Under a 10 mm steel plate turns a pinion, 28.5 mm across its tips, with teeth from 10 to 28 mm below the plate. The rack's tips are 11.25 mm from the pinion axis, and its top is 10 mm below the plate. It stands on a fixed surface 30 mm below the plate, which ends 7 to 8 mm short of the pinion axis, so the pinion is open from below. Fingers must be kept out of the mesh. On one axis the guard is also the travel stop: rubber buffers of 21 mm diameter strike it from either side, 16 mm below the plate and 6 mm behind the axis as seen from the rack. Its stop faces are 25 mm from the axis. A crash at full speed gives about 700 N. All three rack drives use the same part, 120 a year.

The stop load sets the thickness. If I count only the weld along the top edge, 700 N at 16 mm bends a side 29 mm deep, its tab over the rack left out. In 4 mm steel that is about 145 N/mm², and in 3 mm it would be near 260, above the yield of S235. So it is 4 mm mild steel.

The shape is a channel, laser cut and bent twice, 50 mm over its sides and open toward the rack. Its back passes about 4 mm behind the tooth tips, and its sides end about 4 mm short of the rack, too narrow a gap for a finger.

The fixed surface ends just short of the guard, so it doesn't close the guard from below. A plain channel that stops 3 mm above that surface, 27 mm below the plate, does not keep fingers out: from below the pinion is open, with its teeth 1 mm lower than the channel, and over the rack a 10 mm high opening leads past the ends of the sides. So the back and sides reach 31 mm below the plate, and a 3 mm floor is welded under their edges, 3 mm below the teeth. That makes the guard 34 mm high. The floor, and the sides below 27 mm, end 5 mm from the pinion axis, 2 mm sooner than the sides above, which clears the fixed surface by 2 to 3 mm. The top 7 mm of each side runs on 10 mm further, over the rack, which leaves 3 mm above it. Between the ends of these two tabs, and flush with them, a 2 mm strip of the same height is welded, or a finger over the rack still gets round them to the mesh. Tabs and strip end 17 mm from the pinion axis, 1.5 mm short of the heads of the rack's screws. The strip is therefore welded to the tabs alone, from inside, so that no bead stands out toward the heads. The pinion is lowered through the plate and passes the strip with 0.75 mm to spare. The guard's plain top edge is welded to the plate, so it needs no holes or screws.

The part in CadQuery (millimetres):

```python
"""Pinion guard. The plate's underside is at y = 0 and -y is down; z runs toward the rack, and the pinion's axis is at x = 0, z = 22."""

import cadquery as cq

GUARD_POINTS = ((-23, 39), (-23, 2), (23, 2), (23, 39))  # the middle of the bent sheet in x and z
GUARD_THICK, GUARD_RADIUS = 4, 4  # thickness of the sheet and its inner bend radius
GUARD_H = 31  # without the floor
GUARD_TAB, GUARD_FLOOR, GUARD_STRIP = 7, 3, 2  # height of the tabs over the rack, thickness of the floor and of the strip
GUARD_STEPS = ((GUARD_TAB, 29), (27, 27))  # from each depth down, the sides reach only to that z: short of the rack, then short of the fixed surface
side, bottom = GUARD_POINTS[2]
top = GUARD_POINTS[-1][1]


def block(y, height, reach, offset):
    """A block from y down, up to z = reach, with its outline offset from the middle of the sheet."""
    return (
        cq.Workplane("XY", origin=(0, y - height, bottom - offset))
        .box(2 * (side + offset), height, reach - bottom + offset, centered=(True, False, False))
        .edges("|Y and <Z")
        .fillet(GUARD_RADIUS + GUARD_THICK / 2 + offset)
    )


sheet = block(0, GUARD_H, top, GUARD_THICK / 2).cut(block(0, GUARD_H, top, -GUARD_THICK / 2))
for depth, reach in GUARD_STEPS:
    sheet = sheet.cut(
        cq.Workplane("XY", origin=(0, -depth - GUARD_H, reach)).box(60, GUARD_H, 20, centered=(True, False, False))
    )

# out to the middle of the sheet, which leaves a ledge for the weld
floor = block(-GUARD_H, GUARD_FLOOR, GUARD_STEPS[-1][1], 0)

# the strip between the tabs' ends
strip = cq.Workplane("XY", origin=(0, -GUARD_TAB, top - GUARD_STRIP)).box(
    2 * side - GUARD_THICK, GUARD_TAB, GUARD_STRIP, centered=(True, False, False)
)

result = sheet.union(floor).union(strip)
```
